Heights are from the motor's mounting face.
- The part joins a motor's magnet ring to its shaft and gives the propeller its seat.
- Shaft: 5.03 mm diameter, with a 6.5 mm flange whose top is at 9.8.
- Magnet ring: bore 29.16 mm H7, with an inward lip of 28.5 mm from 10.1 to 10.6.
- Magnets: 14 arcs of 17 degrees, evenly spaced, tops at 8.2, radius 13.30 to 14.55 mm. They need locating for gluing.
- Propeller: flat hub, underside at 15.5, clamped with 600 N at any angle.
- Below: fixed windings reach 9.1 high out to 12.1 mm radius; the stator is 26 mm across and 7.9 high.
- Torque 0.03 N m, speed 35,000 rpm. Cooling air must reach the windings.
- Quantity: 800 a year.

Steel between the magnets would short their poles, so the bell is aluminium; 7075 lets the walls be thin. The shaft's bore and the ring's seat are turned in one chucking, because any offset between them becomes imbalance at 35,000 rpm.

The lid is 0.8 mm thick and clears the windings by 0.7 mm. Nine milled holes of 4.2 mm let the air through. The hub is 9 mm across, so 600 N presses its seat with about 17 MPa between the grooves. A 1 mm fillet joins it to the lid. Eight shallow vee grooves, 0.25 mm deep, bite into the propeller's hub at any angle.

The skirt's seat is 29.20 mm, 0.04 over the ring's bore, and stops under the ring's lip. Below it, 14 teeth 1.2 mm long leave pockets of 17.3 degrees, so each magnet drops into its place with 0.3 degrees of play.

The part in build123d (millimetres):

```python
"""Bell."""

from build123d import *

M5 = (5, 0.8)
LEAD_IN = 0.3
STATOR_D = 26
AIR_GAP = 0.3
MAGNET_T = 1.25
MAGNET_ARC = 17
POLES = 14
BOND, RING_PRESS = 0.03, 0.04  # the magnets' glue line, and the ring's interference on the bell
RING_D = 31.3
BELL_TOP = 10.6
RING_BORE = STATOR_D + 2 * (AIR_GAP + MAGNET_T + BOND)  # the wall carries the magnets' flux under 1.7 T
RING_LIP_D, RING_LIP_T = 28.5, 0.5
LID_T, SKIRT_D, SKIRT_BOTTOM = 0.8, 27.6, 8.2
COMB_H, COMB_PLAY = 1.2, 0.3  # teeth below the skirt space the magnets: height, and play in degrees
VENTS, VENT_R, VENT_D = 9, 11.5, 4.2
HUB_D, HUB_R, PROP_SEAT = 9, 1, 15.5
HUB_BOTTOM = BELL_TOP - LID_T
SERRATIONS, SERRATION_H = 8, 0.25  # vee grooves in the flat seat grip the propeller at any angle
SHAFT_D = M5[0]
UP = (Align.CENTER, Align.CENTER, Align.MIN)


def half_section(points, rounds=()):
    """The half section (radius, z) of a round piece; rounds: (corner, radius)."""
    with BuildSketch() as section:
        with BuildLine():
            Polyline(*points, close=True)
        make_face()
        for corner, radius in rounds:
            fillet(section.vertices().sort_by_distance((*corner, 0))[0], radius)
    return Plane.XZ * section.sketch


r, top_r, hub, bore, c = (RING_BORE + RING_PRESS) / 2, RING_LIP_D / 2 - 2 * BOND, HUB_D / 2, SHAFT_D / 2, LEAD_IN
rebate, tips = BELL_TOP - RING_LIP_T, SKIRT_BOTTOM - COMB_H
with BuildPart() as bell:
    revolve(half_section([(bore + c, HUB_BOTTOM), (SKIRT_D / 2, HUB_BOTTOM), (SKIRT_D / 2, tips), (r, tips), (r, rebate - c), (r - c / 2, rebate), (top_r, rebate),
                          (top_r, BELL_TOP), (hub, BELL_TOP), (hub, PROP_SEAT), (bore, PROP_SEAT), (bore, HUB_BOTTOM + c)], [((hub, BELL_TOP), HUB_R)]), Axis.Z)
    with BuildSketch(Plane.XY.offset(tips)):  # a pocket for each magnet
        with PolarLocations(0, POLES):
            Polygon((0, 0), *(Vector(RING_D, 0).rotate(Axis.Z, angle) for angle in (-COMB_PLAY / 2, MAGNET_ARC + COMB_PLAY / 2)), align=None)
        Circle(hub, mode=Mode.SUBTRACT)
    extrude(amount=COMB_H, mode=Mode.SUBTRACT)
    for k in range(SERRATIONS // 2):
        with BuildSketch(Plane.XZ.rotated((0, 0, k * 360 / SERRATIONS))):
            Polygon((0, PROP_SEAT - SERRATION_H), (SERRATION_H, PROP_SEAT), (-SERRATION_H, PROP_SEAT), align=None)
        extrude(amount=HUB_D, both=True, mode=Mode.SUBTRACT)
    with Locations((0, 0, HUB_BOTTOM)):
        with PolarLocations(VENT_R, VENTS):
            Cylinder(VENT_D / 2, LID_T, align=UP, mode=Mode.SUBTRACT)

result = bell.part
```
